This lever carries a shoulder drive's torque to the push link of a palletizing robot's forearm; on the shoulder axis it mates with the drive's Ø236 mm output carrier, with nine M16 screws (six at 94 mm radius, three at 66 mm), and holds a Ø50 mm shaft that points inwards to a bearing in the lower arm. Measured inwards from the drive's output face, the link's 64 mm wide eye is centred at 32 mm, 400 mm from the axis, on caps with Ø55 mm spigots and Ø82 mm flanges, while the lower arm's foot turns at 54 mm; the arm's full-width beam starts, towards this lever, about 285 mm out, reaches to 21 mm from the face and comes within 22.5° of this lever. A Ø10 mm pin in the carrier, at 94 mm radius, clocks this lever; six M5 screws on a 68 mm circle hold each cap; and a Ø10 mm gauge pin through the robot's turret, 202 mm from the axis, finds the lever's zero. It takes 6,750 N·m and 44 kN of link force at peak, drive grease must drain at its hub, and 200 are made a year.

A thick hub, an offset web and a fork in one piece suit a sand casting. I take ductile iron for the reversing load and core the fork.

The hub's face is bored Ø236 mm, 4 mm deep, to centre on the carrier, with threads for the nine screws. A shaft seat of Ø50 mm lies on its inner side. An M8 port in the hub's rim leads the grease out.

From the hub the web is 45 mm thick and lies 4 to 49 mm in from the drive's face, so it passes the arm's foot with 5 mm to spare. Further out it widens into a fork 132 mm over its faces, with a 70 mm slot that leaves 3 mm on each side of the eye.

Each prong bears on 22 mm of Ø55 mm bore: 22,000 / (55 × 22) = 18 MPa. The inner prong would strike the arm's foot as the elbow closes, so it is notched there. The notch's loaded corner has a 20 mm radius.

The model, in CadQuery:

```python
"""Crank. The origin lies on the shoulder axis, 104 mm inwards from the drive's output face; +Z points outwards to the drive, +X to the link's pivot."""

import math
import cadquery as cq

DRILL_POINT, HSS_POINT = 140, 118  # carbide drills on the machines, twist drills in the jigs


class Eye(tuple):
    """An outline wraps round an eye (x, y, r); its other nodes are corners (x, y, radius)."""


def near(z, at=(0, 0)):
    return cq.Location(cq.Plane((*at, z), (1, 0, 0), (0, 0, 1)))


def far(z, at=(0, 0)):
    return cq.Location(cq.Plane((*at, z), (-1, 0, 0), (0, 0, -1)))


def polar(radius, angle, centre=(0, 0)):
    return centre[0] + radius * math.cos(math.radians(angle)), centre[1] + radius * math.sin(math.radians(angle))


def ring(diameter, count, first=0):
    return [polar(diameter / 2, first + 360 * k / count) for k in range(count)]


DRAFT = 1  # degrees, on cast walls
BLEND = 3
LEAD_IN = 0.8  # chamfer of bores, spigots and shaft ends
GAP = 3  # between links that swing past each other
PITCH = {3: 0.5, 4: 0.7, 5: 0.8, 6: 1, 8: 1.25, 10: 1.5, 12: 1.75, 16: 2, 20: 2.5, 24: 3}
TOOLING = 6.8
SHOULDER = (-260, 730)
CRANK = 400
PIVOT_LAND = 55  # shaft diameter of the lip seal beside the pivot's 32009
SUPPORT_BORE = 50  # BS2-2210-2RS, in the lower arm on the crank's shaft; it follows the shaft's tilt
CARRIER = 236  # the arm reducer's carrier
CARRIER_BOLTS = [polar(r, post + a) for post in (60, 180, 300) for r, a in ((94, -9), (66, 0), (94, 9))]
JOINT_DOWEL = (10, 24)


def radial(radius, angle, z=0):
    """A face on the rim of a round piece."""
    return cq.Location(cq.Plane((*polar(radius, angle), z), (0, 0, 1), (*polar(1, angle), 0)))


def grease_outlet(face, depth):
    """The thread of a plug, and the way from it to the output side of a reducer."""
    return [(face, [(0, 0)], 8, 10, "tap", HSS_POINT), (face, [(0, 0)], 6, depth, "plain", HSS_POINT)]


LOCK_PIN = (-60, 702)
CRANK_HUB_R = 122
LOCK_D = 10  # in the turret, as are the places SHOULDER and LOCK_PIN; reamed; with the crank level (J3 = 0) a gauge pin passes through it into CRANK_ZERO
OUTPUT_Z, HUB_Z, HUB_R, HUB_DISH = 104, 108, 126, (46, 18)
RELIEF_Z = 50
LINK_Z, LINK_EYE, FORK_HALF = 72, 32, 66  # the link's plane, half its eye, half of a fork over its caps
CRANK_SIDE = [Eye((0, 0, CRANK_HUB_R)), (300, -78, 600), Eye((CRANK, 0, 64)), (150, 10, 50)]
CRANK_SKEW, CRANK_PLAN = 27, [(-200, 55, 4), (236, 55, 20), (276, 12, 20), (520, 12, 4), (520, 132, 4), (220, 132, 20), (175, 100, 20), (-200, 100, 4)]
CRANK_THROAT = [(215, 68, 8), (352, -44, 12), (352, -100, 8), (500, -100, 8), (500, 100, 8), (215, 100, 8)]
CRANK_NOTCH = [(205, 26, 8), (324, -2, 20), (324, 110, 8), (205, 110, 8)]  # clears the lower arm when the elbow is closed

# bores: face, steps (diameter, depth under the face)
CRANK_HUB_SEAT = (near(HUB_Z), [(CARRIER, HUB_Z - OUTPUT_Z)])
SHAFT_Z = 53
CRANK_SHAFT_SEAT = (far(SHAFT_Z), [(SUPPORT_BORE, 30)])

# holes: face, spots, diameter, depth, kind (plain, tap or ream), drill point
CRANK_HUB_TAPS = (near(OUTPUT_Z), CARRIER_BOLTS, 16, 29, "tap")
CRANK_HUB_DOWEL = (near(OUTPUT_Z), [polar(94, 30)], JOINT_DOWEL[0], JOINT_DOWEL[1] / 2 + 0.5, "ream")
CRANK_OUTLET = grease_outlet(radial(HUB_R, 240, OUTPUT_Z - 8), HUB_R - HUB_DISH[0] + 2)
CRANK_ZERO = (near(CRANK_PLAN[-1][1]), [(LOCK_PIN[0] - SHOULDER[0], LOCK_PIN[1] - SHOULDER[1])], LOCK_D, 15, "ream")
CRANK_TOOLING = (near(HUB_Z), [(125, -80), (140, 5), (200, -60)], TOOLING, 60)
CAP_D, CAP_THICK, CAP_CIRCLE, FORK_BOSS_R = 82, 9, 68, 66
CAP_SCREWS = ring(CAP_CIRCLE, 6)

# both prongs of the fork for the push link: a recess for the cap and a bore for its spigot
PRONGS = [near(LINK_Z + FORK_HALF, (CRANK, 0)), far(LINK_Z - FORK_HALF, (CRANK, 0))]
CRANK_BORES = [(face, [(CAP_D + 1, CAP_THICK), (PIVOT_LAND, FORK_HALF - LINK_EYE - GAP)]) for face in PRONGS]
CAP_TAPS = [(face * cq.Location((0, 0, -CAP_THICK)), CAP_SCREWS, 5, 11, "tap") for face in PRONGS]


def arcs(nodes, inset=0):
    """Start, middle and end of each arc of an outline that runs counter-clockwise through corners and round eyes."""
    spots = [cq.Vector(n[0], n[1], 0) for n in nodes]
    wraps = [n[2] if isinstance(n, Eye) else 0 for n in nodes]
    headings = []
    for k in range(len(nodes)):
        span = spots[(k + 1) % len(nodes)] - spots[k]
        headings.append(math.atan2(span.y, span.x) - math.asin((wraps[(k + 1) % len(nodes)] - wraps[k]) / span.Length))
    for k, node in enumerate(nodes):
        turn = (headings[k] - headings[k - 1]) % math.tau
        if not wraps[k] and turn > math.pi:
            turn -= math.tau
        outward = [cq.Vector(math.sin(a), -math.cos(a), 0) for a in (headings[k - 1] + turn * f for f in (0, 0.5, 1))]
        way = math.copysign(1, turn)
        radius = way * max(node[2] - way * inset, min(node[2], 3))
        centre = spots[k] if wraps[k] else spots[k] - outward[1] * ((radius + inset) / math.cos(turn / 2))
        yield [centre + out * radius for out in outward]


def outline(plane, nodes, inset=0):
    """The closed outline, drawn on a workplane."""
    (start, middle, end), *others = arcs(nodes, inset)
    sketch = plane.moveTo(start.x, start.y).threePointArc(middle, end)
    for start, middle, end in others:
        sketch = sketch.lineTo(start.x, start.y).threePointArc(middle, end)
    return sketch.close()


def slab(nodes, low, high, edge=0, parting=0, draft=DRAFT):
    """An outline from z = low to high, drafted away from the parting, with both rims rounded."""
    parting = min(max(parting, low), high)
    wires = [outline(cq.Workplane("XY", origin=(0, 0, z)), nodes, abs(z - parting) * math.tan(math.radians(draft))).val()
             for z in sorted({low, parting, high})]
    body = cq.Workplane(obj=cq.Solid.makeLoft(wires, True))
    return body.edges("<Z or >Z").fillet(edge) if edge else body


def boss(at, radius, low, high, edge=3, parting=0):
    """A round boss along Z, drafted away from the parting."""
    parting = min(max(parting, low), high)
    side = [(radius - abs(z - parting) * math.tan(math.radians(DRAFT)), z) for z in sorted({low, parting, high})]
    body = spun([(0, low), *side, (0, high)])
    if edge:
        body = body.edges("<Z or >Z").fillet(edge)
    return body.translate((*at, 0))


def across(nodes, skew=0, reach=600):
    """A plan (x, z) drawn through the side view."""
    return outline(cq.Workplane("XZ"), nodes).extrude(reach, both=True).rotate((0, 0, 0), (0, 0, 1), skew)


def spun(corners):
    """A body of revolution about Z through corners (radius, z)."""
    return cq.Workplane("XZ").polyline(corners).close().revolve(360, (0, 0), (0, 1))


def drilled_depth(d, depth, kind):
    """How far the drill's full diameter goes: past a thread, or past the reamer."""
    return depth + {"tap": 3 * PITCH.get(d, 0), "ream": 2, "plain": 0.5}[kind]


def drill_size(d, kind):
    return {"tap": round(d - PITCH.get(d, 0) + 0.01, 1), "ream": d - 0.2 if d < 13 else round(d) - 0.5, "plain": d}[kind]


def drilled(face, spots, d, depth, kind="plain", point=DRILL_POINT):
    """The room of drilled, tapped and reamed holes."""
    r, core, deep = d / 2, drill_size(d, kind) / 2, drilled_depth(d, depth, kind)
    step = [(r, -depth), (core, -depth)] if core < r else []
    tip = [(core, -deep), (0, -deep - core / math.tan(math.radians(point / 2)))]
    room = spun([(0, 1), (r, 1), *step, *tip]).val()
    return [room.moved(face * cq.Location((x, y, 0))) for x, y in spots]


def bored(face, steps):
    """The room of a stepped bore, each step with its lead-in."""
    points, top = [(0, 1), (steps[0][0] / 2 + LEAD_IN, 1)], 0
    for d, depth in steps:
        points += [(d / 2 + LEAD_IN, -top), (d / 2, -top - LEAD_IN), (d / 2, -depth)]
        top = depth
    return spun([*points, (0, -top)]).val().moved(face)


def normals(solid, edge):
    """The outward normals, halfway along an edge, of the faces that meet there."""
    middle = edge.positionAt(0.5)
    return [face.normalAt(middle) for face in edge.ancestors(solid, "Face").Faces()]


def sharp_edges(body, least=25, most=180):
    """The edges at which two faces meet at an angle between these."""
    solid = body.solids().val()

    def sharp(edge):
        n = normals(solid, edge)
        return len(n) == 2 and least < math.degrees(n[0].getAngle(n[1])) < most

    return body.edges().filter(sharp)


def roots(body, at, radius):
    """The inside corners round a boss."""
    solid = body.solids().val()

    def inside_corner(edge):
        middle = edge.positionAt(0.5)
        if math.dist(at, (middle.x, middle.y)) > radius + 1:
            return False
        n = normals(solid, edge)
        if len(n) != 2 or n[0].cross(n[1]).Length < 0.1:
            return False
        return solid.isInside(middle + (n[0] - n[1]) * 0.1)

    return body.edges().filter(inside_corner)


def crank_casting():
    slot = LINK_EYE + GAP
    body = slab(CRANK_SIDE, 0, 2 * LINK_Z, parting=LINK_Z).intersect(across(CRANK_PLAN, CRANK_SKEW))
    body = sharp_edges(body).fillet(6)
    body = body.union(boss((0, 0), HUB_R, LINK_Z - 8, HUB_Z, 0, LINK_Z))
    body = roots(body, (0, 0), HUB_R).fillet(BLEND)
    body = body.cut(boss((0, 0), HUB_DISH[0], HUB_Z - HUB_DISH[1], HUB_Z + 20, parting=HUB_Z + 20))
    body = body.union(boss((0, 0), 36, SHAFT_Z, LINK_Z, 0, LINK_Z))
    body = body.union(boss((CRANK, 0), FORK_BOSS_R + 1, LINK_Z - FORK_HALF, LINK_Z + FORK_HALF, 4, LINK_Z))
    body = roots(body, (CRANK, 0), FORK_BOSS_R + 1).fillet(2)
    body = body.cut(slab(CRANK_THROAT, LINK_Z - slot, LINK_Z + slot, 2, draft=0))
    return body.cut(slab(CRANK_NOTCH, 0, RELIEF_Z + GAP, BLEND))


rooms = [bored(*bore) for bore in (CRANK_HUB_SEAT, CRANK_SHAFT_SEAT, *CRANK_BORES)]
for holes in (CRANK_HUB_TAPS, *CAP_TAPS, CRANK_TOOLING, CRANK_HUB_DOWEL, CRANK_ZERO, *CRANK_OUTLET):
    rooms += drilled(*holes)

result = cq.Workplane(obj=crank_casting().val().cut(*rooms)).clean()
```
